Each toy motor cube shows its identity colour as a thin line of light on two opposite sides. The lamps sit under a circuit board and shine straight down. This part turns their light outward through a slit in the side wall.

Datum: the board's underside and the wall's outer face.

- Slit: 15 x 0.4 mm, its centre 3.7 mm below the board.
- Wall: about 1 mm thick here. A channel behind it is 15.4 mm wide at its foot and ends 4.8 mm below the board.
- Lamps: on a line 3.2 mm in from the outer face; leave 1.1 mm of height for them.
- Board: 1 mm thick, with two round 1.2 mm holes, 8 mm apart and 3.4 mm in from the outer face, centred on the slit.
- It goes in with the board, as one unit, from above.
- 120,000 a year, for indoor use.

Light has to turn through a right angle within 5 mm of height. A clear prism does this without a mirror coating. Its sloping face meets the downward light at 47.5° from the normal; polycarbonate reflects everything beyond about 39°, so inside the prism the light turns sideways, about 5° below level, toward the slit.

The prism is 15 mm long like the slit, 3 mm deep and 3.2 mm high. Its outer face stands 1.4 mm inside the cube's surface, clear of the wall, so it drops into the channel with the board.

Two 1.8 mm pips hold it 1.3 mm below the board, which leaves room for the lamps. On them stand 1 mm square pegs. Their corners measure 1.4 mm across and crush in the 1.2 mm round holes, so there is no glue or screw.

It is injection moulded, with the sloping face formed by a polished core, since any roughness there would scatter the light.

The model, in build123d:

```python
"""Light guide."""

from functools import cache
from build123d import *

DRAFT = 0.6  # degrees, on the prism's upright faces; pips and pegs have none
PLAY = 0.2  # lead-in chamfer at the pegs' tips
SLIT_L = 15
BOARD_Z = 14.5
BOARD_T = 1
BOARD_UNDER = BOARD_Z - BOARD_T
GUIDE_Z = 9
GUIDE_H = 3.2
GUIDE_LAND = 0.8
GUIDE_OUT = 17.6
GUIDE_IN = 14.6
GUIDE_PIP = 1.8
GUIDE_PIP_PITCH = 8
GUIDE_PIP_Y = 15.6
GUIDE_PEG = 1
ON = (Align.CENTER, Align.CENTER, Align.MIN)
UNDER = (Align.CENTER, Align.CENTER, Align.MAX)


@cache
def make_light_guide():
    """A clear prism, pegged under the main board: a lamp shines in from above, and the sloping face turns its light out through the slit.
    The origin is the cube's centre, with z up: the board's underside is at z = 13.5, the wall's outer face at y = 19."""
    top = GUIDE_Z + GUIDE_H
    with BuildPart() as guide:
        with BuildSketch(Plane.YZ):
            Polygon((GUIDE_IN, top), (GUIDE_IN, top - GUIDE_LAND), (GUIDE_OUT - GUIDE_LAND, GUIDE_Z), (GUIDE_OUT, GUIDE_Z), (GUIDE_OUT, top), align=None)
        extrude(amount=SLIT_L / 2, both=True)
        with BuildSketch(Plane.XY.offset(top)), Locations((0, (GUIDE_IN + GUIDE_OUT) / 2)):
            Rectangle(SLIT_L, GUIDE_OUT - GUIDE_IN)
        extrude(amount=GUIDE_H, dir=(0, 0, -1), taper=DRAFT, mode=Mode.INTERSECT)
        # the corners of the square pegs crush in the board's round holes
        with BuildPart(mode=Mode.PRIVATE) as peg:
            Cylinder(GUIDE_PIP / 2, BOARD_UNDER - top, align=UNDER)
            Box(GUIDE_PEG, GUIDE_PEG, BOARD_T, align=ON)
            chamfer(peg.edges().group_by(Axis.Z)[-1], PLAY)
        with Locations((0, GUIDE_PIP_Y, BOARD_UNDER)), GridLocations(GUIDE_PIP_PITCH, 0, 2, 1):
            add(peg.part)
    return guide.part


result = make_light_guide()
```
